Thorny prunings lie wherever a garden chipper works, and a flat tyre would strand a 70 kg machine. Design the tyre for its two plastic wheels.

Datum: the wheel's centre.
- Rim bed: radius 124.5 mm, 46 mm wide. Flanges on both sides rise to a radius of 132 mm; the rim is 52 mm wide over them.
- The axle's centre is 165 mm above the floor.
- No wider than 60 mm, as the machine's housing is close to the inner side.
- Steady load 475 N a wheel, at walking pace on lawn and gravel.
- It must stay on the rim without glue.
- Left standing outdoors and in sheds, in sun and frost.

6,000 a year.

With no air inside there is nothing to puncture, so the tyre is a solid ring of moulded foam, 330 mm across and 54 mm wide.

It holds by its own stretch. The bore is made with a radius of 123.5 mm, 1 mm under the rim's bed, which stretches it by 0.8 %. To go on, it must pass the 132 mm flange, a stretch of 7 % for a moment; foam allows that, and the flanges then keep it in place. The sides reach out over the flanges, so the plastic does not scrape on stones.

The crown is slightly rounded. Two shallow grooves run beside a middle rib, and 36 forked cuts on each side cross the shoulders for grip on grass. The tread is only about 2 mm deep on the crown, so the tyre strips from its mould easily.

Whether it takes a flat spot after a winter's standing is to be tested.

The part in FreeCAD (millimetres):

```python
"""Tyre. Flat-free foam, stretched into the rim's bed."""

import FreeCAD as App
import Part
from FreeCAD import Vector

WHEEL_R = 165
TYRE_W = 54
RIM_R = 132
BED_R = 124.5
WALL = 3
TREADS = 36
TYRE_STRETCH = 1  # on the radius
BED_HALF = TYRE_W / 2 - 1 - WALL

half, R = TYRE_W / 2, WHEEL_R
O, Z = Vector(0, 0, 0), Vector(0, 0, 1)

# a forked cut that runs over the shoulder
cut_side = [
    Vector(r, -1.3, z)
    for r, z in [(R + 1, 14), (R - 2.5, 14), (R - 3.5, 19), (R - 7, half - 2), (R - 13, half - 1.5), (R - 13, half + 1), (R + 1, half + 1)]
]
sipe = Part.Face(Part.makePolygon(cut_side + cut_side[:1])).extrude(Vector(0, 2 * 1.3, 0))
# the fork is a pyramid that runs down to a point
fork = [
    Vector(R + 0.2, y, z)
    for y, z in [(0, 7.6), (9, 4.8), (2.9, 11.4), (0, 20), (-2.9, 11.4), (-9, 4.8)]
]
tip = Vector(R - 2.6, 0, 10.4)
outlines = [fork] + [[a, b, tip] for a, b in zip(fork, fork[1:] + fork[:1])]
faces = [Part.Face(Part.makePolygon(pts + pts[:1])) for pts in outlines]
pyramid = Part.Solid(Part.Shell(faces))
sipe = sipe.fuse(pyramid)
pair = [sipe, sipe.mirror(O, Z)]

side = [(R - 2, half - 7), (R - 6, half - 0.6), (RIM_R, half), (RIM_R, BED_HALF + 0.2), (BED_R - TYRE_STRETCH, BED_HALF)]
points = [Vector(r, 0, z) for r, z in side + [(r, -z) for r, z in side[::-1]]]
tread = Part.Arc(points[-1], Vector(R, 0, 0), points[0]).toShape()
profile = Part.Face(Part.Wire(Part.makePolygon(points).Edges + [tread]))
# grooves beside the middle rib
grooves = [
    Part.Face(Part.Wire(Part.makeCircle(1.2, Vector(R, 0, z), Vector(0, 1, 0))))
    for z in (3, -3)
]
profile = profile.cut(grooves).Faces[0]
# start the turn within a sipe, so that the seam splits no shoulder block
tyre = profile.rotated(O, Z, 180 / TREADS + 0.25).revolve(O, Z, 360)

sipes = [
    s.rotated(O, Z, (180 + 360 * i) / TREADS)
    for i in range(TREADS)
    for s in pair
]

result = tyre.cut(sipes)
Part.show(result)
```
